We need the plate that carries a small valve drive: output bearings, gear case, valve mount and bracket all fix to it. Datum: the valve mount's seat, z = 0, +z to the motor.
- Two bearings, Ø16 × 5, from z = 2.5 and 8.5, with a 1 mm SB 16 snap ring between.
- Valve mount, Ø31.75: spigot Ø15.97 × 2 in the bearing bore; two 8-32 screws at radius 11.5, ±60°, reaching 6.5 mm in.
- Bracket: four 8-32 on a 36 mm square. It must not touch the housing's rim, which lies at z = 0 ± 0.35.
- Ring gear: face at z = 10.5, bore 31. Four M2.5 × 25 screws at radius 18.3 (0°, 90°, 180°, 270°) go into threads at z = 27 to 32.5. A Ø2.5 dowel stands 2.5 proud at 105°.
- Carrier disc from z = 15. Housing mouth: 44.4 mm square.

Stall torque 1.6 N·m; 2,000 a year.

Everything here must line up on one axis, so I mill the plate from 6061-T6 square bar and cut bearing bore, snap ring groove and gear pilot in one set-up. The plate is 44 mm square, 0.2 mm clear of the housing on each side, and anodised.

The bore runs straight through at Ø16. Both bearings and the mount's spigot share it, and a Ø16.6 groove at z = 7.5 takes the ring. A hub of Ø30.97 centres the ring gear and ends at z = 14.5, half a millimetre short of the carrier.

For the bracket I leave a land round each hole, 0.6 mm high, with a face about 7 mm square. With the rim 0.35 mm too far forward, the bracket still clears it by 0.25 mm.

The M2.5 heads sink 6.8 mm deep, which puts 4.8 mm of thread into the far plate. The 8-32 holes for the mount are blind, threaded 8 mm deep.

CAD program (CadQuery, mm):

```python
"""Front plate."""

from math import cos, radians, sin, sqrt, tan
import cadquery as cq

NO8 = 0.164 * 25.4
LEAD = 0.3
SLIP = 0.03
PLATE_GAP = 0.6
CLAMP_SCREW_R = 11.5
CLAMP_SCREW_ANGLE = 60
PLATE_W, PLATE_T, PLATE_R, PLATE_HUB = 44, 10.5, 1.5, 14.5
BRACKET_SQUARE = 36
LAND, LAND_W = PLATE_GAP, PLATE_W - BRACKET_SQUARE  # the bracket seats on a land round each hole, clear of the housing's rim
NO8_DRILL, NO8_THREAD_L, NO8_DRILL_L, DRILL_POINT = 3.4, 8, 9.4, 118
BEARING_D = 16
BEARING_W = 5
SNAP_GROOVE = 1.1
BORE_GROOVE_D = 16.6
OUT_BEARING_AT = 2.5
SPACER_AT = OUT_BEARING_AT + BEARING_W  # a shim ring as thick as the snap ring parts the inner rings
CASE_PILOT = 31
CASE_R = 18.3
CASE_CLEAR, CASE_SEAT_D, CASE_SEAT = 2.7, 4.8, 6.8
DOWEL_ANGLE = 105
DOWEL_HOLE = 2.6
DOWEL_HOLE_L = 3


def polar(r, angle):
    return r * cos(radians(angle)), r * sin(radians(angle))


def ring_of(r, count, start=0):
    return [polar(r, start + k * 360 / count) for k in range(count)]


CLAMP_HOLES = [polar(CLAMP_SCREW_R, side * CLAMP_SCREW_ANGLE) for side in (1, -1)]
BRACKET_HOLES = ring_of(BRACKET_SQUARE / sqrt(2), 4, 45)
CASE_HOLES = ring_of(CASE_R, 4)
DOWEL = polar(CASE_R, DOWEL_ANGLE)

POINT = 0.5 / tan(radians(DRILL_POINT / 2))  # a drill's point, for each mm of its diameter


def blind_hole(d, depth):
    """A drilled hole along +z with its point."""
    return (
        cq.Workplane("XZ")
        .polyline([(0, 0), (d / 2, 0), (d / 2, depth), (0, depth + POINT * d)])
        .close()
        .revolve(360, (0, 0, 0), (0, 1, 0))
    )


def pins(points, d, length, z=0):
    """Round cutters along +z from height z."""
    return cq.Workplane("XY", origin=(0, 0, z)).pushPoints(points).circle(d / 2).extrude(length)


tap_hole, dowel_hole = blind_hole(NO8_DRILL, NO8_DRILL_L), blind_hole(DOWEL_HOLE, DOWEL_HOLE_L)
plate = (
    cq.Workplane("XY", origin=(0, 0, -LAND))
    .rect(PLATE_W, PLATE_W)
    .extrude(LAND + PLATE_T)
    .edges("|Z")
    .fillet(PLATE_R)
    .faces("<Z")
    .edges()
    .chamfer(LAND + LEAD)
    .faces(">Z")
    .edges()
    .chamfer(LEAD)
)
between = (
    cq.Workplane("XY", origin=(0, 0, -LAND))
    .rect(2 * PLATE_W, PLATE_W - 2 * LAND_W)
    .extrude(LAND)
)
for turn in (0, 90):  # between the lands
    plate = plate.cut(between.rotate((0, 0, 0), (0, 0, 1), turn))

hub = (
    cq.Workplane("XY", origin=(0, 0, PLATE_T))
    .circle((CASE_PILOT - SLIP) / 2)
    .extrude(PLATE_HUB - PLATE_T)
)
plate = (
    plate.union(hub)
    .cut(pins([(0, 0)], BEARING_D, PLATE_HUB))
    .cut(pins([(0, 0)], BORE_GROOVE_D, SNAP_GROOVE, SPACER_AT))  # snap ring's groove
    .faces(">Z")
    .edges()
    .chamfer(LEAD)
    .edges("%CIRCLE")
    .edges(cq.selectors.NearestToPointSelector((0, 0, 0)))
    .chamfer(LEAD)
)

plate = plate.cut(pins(BRACKET_HOLES, NO8, LAND + PLATE_T, -LAND))
for x, y in CLAMP_HOLES:
    plate = plate.cut(tap_hole.translate((x, y, 0)))
plate = (
    plate.cut(pins(CLAMP_HOLES, NO8, NO8_THREAD_L))
    .cut(pins(CASE_HOLES, CASE_CLEAR, PLATE_T))
    .cut(pins(CASE_HOLES, CASE_SEAT_D, CASE_SEAT))
    .cut(dowel_hole.rotate((0, 0, 0), (1, 0, 0), 180).translate((*DOWEL, PLATE_T)))
)

result = plate
```
